The oil filler on our transformer's lid is shut by a flat cap, held by three M8 bolts. Each bolt needs something to screw into, and the cap needs a definite stop so that nobody crushes its gasket. Three a unit, 3,600 a year.

Heights are from the lid's top face. The filler neck is 57 in outside diameter and 26 high. On it lies a rubber gasket, 5 thick, which should end up at 4. The bolts stand 40 from the neck's centre. The cap is 12 thick with 9 mm holes, and the bolts reach 12.5 below it. Beside one bolt, 34 from its axis, is the centre of a gauge nut 40 across.

Inside there may be vacuum during filling, or 0.23 bar on test. It stands in the weather.

A plain round post does both jobs. It is 30 high: 26 for the neck plus 4 for the squeezed gasket. The cap comes down hard on the three posts, so the gasket is always squeezed by 20%, however strongly the bolts are tightened. The pressure hardly counts: 0.023 × 2,550 mm² = 59 N over all three.

At 14 mm diameter there are 3 mm of steel round the M8 thread. The post leaves 4.5 mm to the neck for welding, and 7 to the gauge nut.

The thread is 16 deep, so the bolt, which enters by 12.5, can't run out of it. The drilled hole below it ends 23 down. That leaves 7 mm of solid foot for the weld to the lid.

It is faced and parted off bright S235 bar, with the bar's own surface as its side, then tapped in a jig. Paint covers all but the thread.

CAD program (CadQuery, mm):

```python
"""Filler post. Takes a bolt of the cap, and is the stop for its gasket."""

import cadquery as cq

PITCH = {5: 0.8, 6: 1, 8: 1.25, 10: 1.5, 12: 1.75, 16: 2, 18: 1.5, 27: 2, 33: 1.5}  # fine from M18
DRILL_POINT, TAP_RUN_OUT = 0.3, 4  # diameters; pitches of core hole beyond a blind thread
GASKET_GAP = 4
FILLER_H = 26
FILLER_POST_D = 14
FILLER_THREAD_L = 16
FILLER_POST_H = FILLER_H + GASKET_GAP


def drilled(d, depth):
    """The room of a blind hole under the origin, with the drill's point."""
    return (
        cq.Workplane("XZ")
        .polyline([(0, 0), (d / 2, 0), (d / 2, -depth), (0, -depth - DRILL_POINT * d)])
        .close()
        .revolve(360, (0, 0, 0), (0, 1, 0))
    )


def tapped(d, depth):
    """The room of a blind thread under the origin, with its core hole."""
    return (
        cq.Workplane("XY")
        .circle(d / 2)
        .extrude(-depth)
        .union(drilled(d - PITCH[d], depth + TAP_RUN_OUT * PITCH[d]))
    )


for_bolt = tapped(8, FILLER_THREAD_L)
result = (
    cq.Workplane("XY")
    .circle(FILLER_POST_D / 2)
    .extrude(FILLER_POST_H)
    .faces(">Z")
    .edges()
    .chamfer(0.5)
    .cut(for_bolt.translate((0, 0, FILLER_POST_H)))
)
```
